The upper shell of a hobby servo closes the gear train, mounts the servo and stops its travel. Sizes in mm from the joint with the body (z = 0), x along the case, axes on y = 0.

- Body: 40.4×19.7 at the joint, with a lip 38.4×17.7×0.7, its corners cut back to 2.15 from the screw axes, and, on its long sides, tongues 2.6 high from x -5 to 13.
- Four 2 mm tapping screws at x ±17.8, y ±7.8 reach z 5.6.
- x -10.3: ball bearing, outside 10, width 2.5, underside z 9.0, load 139 N; a 6 mm shaft passes out. The horn needs everything below z 13.
- x 1.1 and 10.1: bushes 4.5×1.9, underside z 8.6.
- Gears: 17 across at x -10.3 up to z 5.05; 14.9 across at x 1.1, z 5.4 to 8.4; at x 10.1, 15 across up to z 0.65, 9.4 up to z 5.05 and 4.7 up to z 8.4.
- A 2 mm pin, 5.8 from the output axis, top z 7.45, must stop 100 degrees either side of -x, at 219 N.
- Panel at z 0: four 4.5 holes on 49×10.
- Label 11×16.2 on top.
- 100,000 a year.

One PA6-GF30 moulding does all of this, parted at the underside of the mounting tabs, where the panel lies.

Between the bosses the roof is 1.2 to 1.7 mm thick and follows the gears in steps, so the walls stay fairly even: a round turret over the output gear, a long crown, and a raised pad with a 0.1 mm recess for the label. The highest step ends at z = 12.5, below the horn.

The bearing seat is 9.95 mm, a 0.05 mm press, in a 12.4 mm boss. The bushes get the same press in 6.9 mm bosses.

Two lugs hang from the roof for the stop pin. Their round seats wrap it, so 219 N over 1.75 x 1.5 mm, clear of the pin's end chamfer, is 83 MPa; a flat face would meet it on a line. Each lug is cored 1.8 mm against sink marks.

The tabs are 2.7 mm thick, each with a sloping rib between its holes, which open to the end. Screw pilots are 1.6 mm and 7 mm deep, leaving room beyond the screw's tip.

CAD program (CadQuery, mm):

```python
"""Top case."""

import math
import cadquery as cq

CASE_L, CASE_W, CASE_R = 40.8, 20.1, 1.0  # at the lower seam
DRAFT, DRAFT_SHORT = 0.5, 1.0
MIDDLE_H = 20.7
TAPER = MIDDLE_H * math.tan(math.radians(DRAFT))
TOP_L, TOP_W = CASE_L - 2 * TAPER, CASE_W - 2 * TAPER  # at the upper seam
TOP_WALL = 0.95
ROOF = 1.2
LEAD_IN, EDGE_R, BLEND_R, ROOM_R = 0.3, 0.2, 0.25, 0.3
WHEEL_3 = (0.4, 35, 0.14)
OUTPUT_X, OUTPUT_CENTRES, PIN_CENTRES = -10.3, 11.4, 9.0
CENTRE_X = OUTPUT_X + OUTPUT_CENTRES
MOTOR_X = CENTRE_X + PIN_CENTRES
LEDGE_Z, LEDGE_W, ROOF_Z = 8.7, 0.4, 9.1
CROWN_Z, CROWN_W, CROWN_END, CROWN_BLEND, TURRET_D = 11.0, 17.8, 14.4, 2.0, 19.9
STEP_D, STEP_Z, COLLAR_D, COLLAR_Z, SHAFT_HOLE = 13.4, 12.0, 11.3, 12.5, 6.4
PAD_START, PAD_Z, PAD_R, NOSE_X, NOSE_D = 1.8, 11.5, 0.4, 1.9, 5.5
BULGE_X, BULGE_D, BULGE_Z = 11.5, 11.6, 10.9
TAB_SPAN, TAB_T, TAB_R, TAB_ROOT_R = 54.6, 2.7, 0.8, 0.5
MOUNT_X, MOUNT_Y, MOUNT_D, MOUNT_SLOT = 49.0, 10.0, 4.5, 2.7  # standard servo mounting pattern
RIB_W, RIB_ROOT_H, RIB_TIP_H = 1.4, 2.0, 0.6
LABEL_L, LABEL_W, LABEL_T, LABEL_R, LABEL_PLAY = 11.0, 16.2, 0.1, 0.5, 0.1
LABEL_X = (PAD_START + CROWN_END) / 2
BEARING_RING_D, PIN_BOSS_D, BOSS_Z = 12.4, 6.9, 8.7
LUG_Z, LUG_L, LUG_SEAT, LUG_CLEAR = 5.5, 5.0, 0.7, 0.4
LUG_CORE_X, LUG_CORE_Y, LUG_CORE_D = -5.6, 6.8, 1.8  # cored against sink in the wall
SCREW_X, SCREW_Y = 17.8, 7.8
PILOT_D = 1.7
PILOT_DEPTH = 7.0
COLUMN_R = 2.1
SCREWS = [(sx * SCREW_X, sy * SCREW_Y) for sx in (-1, 1) for sy in (-1, 1)]
END_PLAY = 0.05
FLOAT = 0.2
GEAR_1_Z = -2.1
PINION_1_L = 3.05
GEAR_3_Z = GEAR_1_Z + PINION_1_L + END_PLAY
PINION_3_L = 7.4
NYLON_PRESS = 0.05
BUSH_D = 4.5
BUSH_L = 1.9
UPPER_BUSH_Z = GEAR_3_Z + PINION_3_L + FLOAT
BEARING_D = 10.0
BEARING_W = 2.5
SHOULDER_Z = 8.8
UPPER_BEARING_Z = SHOULDER_Z + FLOAT
RING_T = 0.6
RELIEF = 0.2
STOP_D = 2.0
STOP_RADIUS = 5.8
TRAVEL = 200


def tan(degrees):
    return math.tan(math.radians(degrees))


def tip_d(gear):
    module, teeth, shift = gear
    return module * (teeth + 2 + 2 * shift)


def rounded(length, width, r):
    return cq.Sketch().rect(length, width).vertices().fillet(r)


def disc(x, d):
    return cq.Sketch().push([(x, 0)]).circle(d / 2)


def gear_room(blend=0.5):
    """A rectangle whose four corners give way to the screw columns."""
    corner = CASE_W + 2 * COLUMN_R
    return (
        cq.Sketch()
        .rect(TOP_L - 2 * TOP_WALL, TOP_W - 2 * TOP_WALL)
        .rarray(2 * SCREW_X + CASE_W, 2 * SCREW_Y + CASE_W, 2, 2)
        .rect(corner, corner, mode="s")
        .reset()
        .vertices("not (>X or <X or >Y or <Y)")
        .fillet(COLUMN_R)
        .reset()
        .vertices(">X or <X or >Y or <Y")
        .fillet(blend)
    )


def bore(d, z0, z1, lead_in=0.0, draft=0.0):
    """The solid of a moulded hole from its mouth at z0 to its floor at z1, where it is d across."""
    mouth = d / 2 + (z1 - z0) * tan(draft)
    entry = [(mouth + lead_in, z0), (mouth - lead_in * tan(draft), z0 + lead_in)] if lead_in else [(mouth, z0)]
    return (
        cq.Workplane("XZ")
        .polyline([(0, z0), *entry, (d / 2, z1), (0, z1)])
        .close()
        .revolve(360, (0, 0, 0), (0, 1, 0))
    )


def drafted(sketch, z0, z1, draft, edge_r):
    """A boss or a room from z0 to z1 that narrows toward z1, where its edge is rounded."""
    return (
        cq.Workplane(origin=(0, 0, z0))
        .placeSketch(sketch)
        .extrude(z1 - z0, taper=draft)
        .faces(">Z")
        .edges()
        .fillet(edge_r)
    )


def cove(plane, u, v, radius):
    """The section of a blend between a floor at v and a wall at u, and its mirror image."""
    section = cq.Workplane(plane)
    middle = radius * (1 - math.sqrt(0.5))
    for side in (-1, 1):
        section = (
            section.moveTo(side * (u - LEAD_IN), v - LEAD_IN)
            .lineTo(side * (u + radius), v - LEAD_IN)
            .lineTo(side * (u + radius), v)
            .threePointArc((side * (u + middle), v + middle), (side * u, v + radius))
            .lineTo(side * (u - LEAD_IN), v + radius)
            .close()
        )
    return section


def stop_lugs():
    # Two lugs that end the stop pin's travel in round seats; they let the upper bearing pass and clear wheel 3
    base = cq.Workplane(origin=(0, 0, LUG_Z))
    stop = cq.Workplane(origin=(OUTPUT_X, 0, LUG_Z)).transformed(rotate=(0, 0, 180 - TRAVEL / 2))
    seat = stop.moveTo(STOP_RADIUS, 0).circle(STOP_D / 2).extrude(CROWN_Z)
    return (
        stop.moveTo(TOP_W / 2, LUG_SEAT - STOP_D / 2 - LUG_L / 2)
        .rect(TOP_W, LUG_L)
        .extrude(CROWN_Z)
        .cut(seat)
        .cut(base.moveTo(OUTPUT_X, 0).circle(BEARING_D / 2 + LEAD_IN).extrude(CROWN_Z))
        .cut(base.moveTo(CENTRE_X, 0).circle(tip_d(WHEEL_3) / 2 + LUG_CLEAR).extrude(CROWN_Z))
        .cut(base.rect(TOP_L, BEARING_D - 2).extrude(CROWN_Z))
        .mirror("XZ", union=True)
    )


under_crown = (
    cq.Sketch()
    .push([(OUTPUT_X, 0)])
    .circle(TURRET_D / 2 - ROOF - 0.15)
    .push([((OUTPUT_X + CROWN_END - ROOF) / 2, 0)])
    .rect(CROWN_END - OUTPUT_X - ROOF, CROWN_W - 2 * ROOF)
    .clean()
    .reset()
    .vertices()
    .fillet(0.6)
)
under_bulge = disc(BULGE_X, BULGE_D - 2 * ROOF)
hollow = (
    drafted(gear_room(), 0, ROOF_Z - ROOF, DRAFT, ROOM_R)
    .union(drafted(under_crown, ROOF_Z - 2 * ROOF, CROWN_Z - ROOF, DRAFT_SHORT, ROOM_R))
    .union(drafted(under_bulge, ROOF_Z - 2 * ROOF, BULGE_Z - ROOF, DRAFT_SHORT, ROOM_R))
    .cut(stop_lugs())
)
seat_top = UPPER_BEARING_Z + BEARING_W
holes = [
    (bore(BEARING_D - NYLON_PRESS, BOSS_Z, seat_top, LEAD_IN), [(OUTPUT_X, 0)]),
    (bore(BEARING_D - 2 * RING_T, seat_top, seat_top + RELIEF), [(OUTPUT_X, 0)]),
    (bore(SHAFT_HOLE, seat_top, COLLAR_Z, draft=DRAFT_SHORT), [(OUTPUT_X, 0)]),
    (bore(BUSH_D - NYLON_PRESS, BOSS_Z, UPPER_BUSH_Z + BUSH_L, EDGE_R), [(CENTRE_X, 0), (MOTOR_X, 0)]),
    (bore(LUG_CORE_D, LUG_Z, CROWN_Z - ROOF, draft=DRAFT_SHORT), [(LUG_CORE_X, side * LUG_CORE_Y) for side in (-1, 1)]),
    (bore(PILOT_D - 0.1, 0, PILOT_DEPTH, LEAD_IN, DRAFT), SCREWS),
]
crown_plan = (  # turret over the output gear, and the long crown over the train
    cq.Sketch()
    .push([(OUTPUT_X, 0)])
    .circle(TURRET_D / 2)
    .push([((OUTPUT_X + LABEL_X) / 2, 0)])
    .rect(LABEL_X - OUTPUT_X, CROWN_W)
    .clean()
    .reset()
    .vertices("<X")
    .fillet(CROWN_BLEND)
)
pad_plan = (  # label pad, with its nose over the bush at x 1.1
    cq.Sketch()
    .push([(LABEL_X, 0)])
    .rect(CROWN_END - PAD_START, CROWN_W)
    .reset()
    .vertices()
    .fillet(PAD_R)
    .push([(NOSE_X, 0)])
    .circle(NOSE_D / 2)
    .clean()
)
bulge_plan = disc(BULGE_X, BULGE_D)  # bulge over the gear at x 10.1
tiers = (
    drafted(crown_plan, ROOF_Z - ROOF, CROWN_Z, DRAFT_SHORT, EDGE_R)
    .union(drafted(pad_plan, ROOF_Z - ROOF, PAD_Z, DRAFT_SHORT, EDGE_R))
    .union(drafted(bulge_plan, ROOF_Z - ROOF, BULGE_Z, DRAFT_SHORT, EDGE_R))
)
roof_l, roof_w = TOP_L - 2 * LEDGE_W - 0.15, TOP_W - 2 * LEDGE_W - 0.15

# the turret ends flush with the walls
walls = cq.Workplane().placeSketch(rounded(TOP_L, TOP_W, CASE_R - TAPER)).extrude(COLLAR_Z, taper=DRAFT)
crown = tiers.intersect(walls)

# blend round the crown, as far as the roof is flat
flat = cq.Workplane(origin=(0, 0, LEDGE_Z)).box(
    roof_l - 2 * EDGE_R - 0.04,
    roof_w - 2 * EDGE_R - 0.04,
    ROOF_Z - LEDGE_Z + BLEND_R + 0.05,
    centered=(True, True, False),
)
foot = (
    cq.Workplane(origin=(0, 0, ROOF_Z - 2 * ROOF))
    .box(TAB_SPAN, 2 * TOP_W, 2 * ROOF, centered=(True, True, False))
    .union(tiers)
    .edges(cq.selectors.BoxSelector((-TOP_L / 2, -TOP_W / 2, ROOF_Z - 0.05), (TOP_L / 2, TOP_W / 2, ROOF_Z + 0.05)))
    .fillet(BLEND_R)
    .intersect(flat)
)

root = TOP_L / 2 - (TAB_T + TAB_ROOT_R) * tan(DRAFT)
root_blends = cove("XZ", root - 0.01, TAB_T, TAB_ROOT_R).extrude(TOP_W / 2 - LEAD_IN, both=True)
rib_blends = cove("YZ", RIB_W / 2, TAB_T, BLEND_R).extrude(TAB_SPAN / 2 - LEAD_IN, both=True)
tab_plan = rounded(TAB_SPAN, TOP_W, TAB_R)
ribs = (  # a sloping rib on each tab, flush with its end
    cq.Workplane("XZ")
    .polyline([
        (root - LEAD_IN, TAB_T / 2),
        (TAB_SPAN / 2, TAB_T / 2),
        (TAB_SPAN / 2, TAB_T + RIB_TIP_H),
        (root - LEAD_IN, TAB_T + RIB_ROOT_H),
    ])
    .close()
    .extrude(RIB_W / 2, both=True)
    .edges("not (|X or |Y or |Z)")
    .fillet(EDGE_R)
    .mirror("YZ", union=True)
    .intersect(cq.Workplane().placeSketch(tab_plan).extrude(LEDGE_Z, taper=DRAFT))
)
tabs = (
    cq.Workplane()
    .placeSketch(tab_plan)
    .extrude(TAB_T, taper=DRAFT)
    .cut(cq.Workplane().rarray(MOUNT_X, MOUNT_Y, 2, 2).circle(MOUNT_D / 2).extrude(TAB_T))
    .cut(cq.Workplane().rarray(MOUNT_X + MOUNT_D, MOUNT_Y, 2, 2).rect(MOUNT_D, MOUNT_SLOT).extrude(TAB_T))
    .faces(">Z")
    .edges()
    .fillet(EDGE_R)
    .union(root_blends)
    .union(rib_blends)
    .union(ribs)
)

case = (
    drafted(rounded(TOP_L, TOP_W, CASE_R - TAPER), 0, LEDGE_Z, DRAFT, EDGE_R)
    .union(drafted(rounded(roof_l, roof_w, LEDGE_W), LEDGE_Z, ROOF_Z, DRAFT_SHORT, EDGE_R))
    .union(crown)
    .union(foot)
    .union(tabs)
)
# Two steps round the shaft
for d, z0, z1 in ((STEP_D, CROWN_Z, STEP_Z), (COLLAR_D, STEP_Z, COLLAR_Z)):
    case = (
        case.union(drafted(disc(OUTPUT_X, d), z0, z1, DRAFT_SHORT, EDGE_R))
        .edges("%CIRCLE")
        .filter(lambda e: abs(e.radius() - d / 2) < 1e-3 and abs(e.Center().z - z0) < 1e-3)
        .fillet(BLEND_R)
    )
# Recess for the label
label = rounded(LABEL_L + 2 * LABEL_PLAY, LABEL_W + 2 * LABEL_PLAY, LABEL_R + LABEL_PLAY)
case = case.cut(cq.Workplane(origin=(LABEL_X, 0, PAD_Z - LABEL_T)).placeSketch(label).extrude(LABEL_T))
# Gear room
case = case.cut(hollow)
# Bosses for the upper bearing and the two pin bushes
bosses = (
    cq.Workplane(origin=(0, 0, BOSS_Z))
    .pushPoints([(OUTPUT_X, 0)])
    .circle(BEARING_RING_D / 2)
    .pushPoints([(CENTRE_X, 0), (MOTOR_X, 0)])
    .circle(PIN_BOSS_D / 2)
    .extrude(CROWN_Z - ROOF - BOSS_Z)
)
case = case.union(bosses)
for hole, places in holes:
    for x, y in places:
        case = case.cut(hole.translate((x, y, 0)))

result = case
```
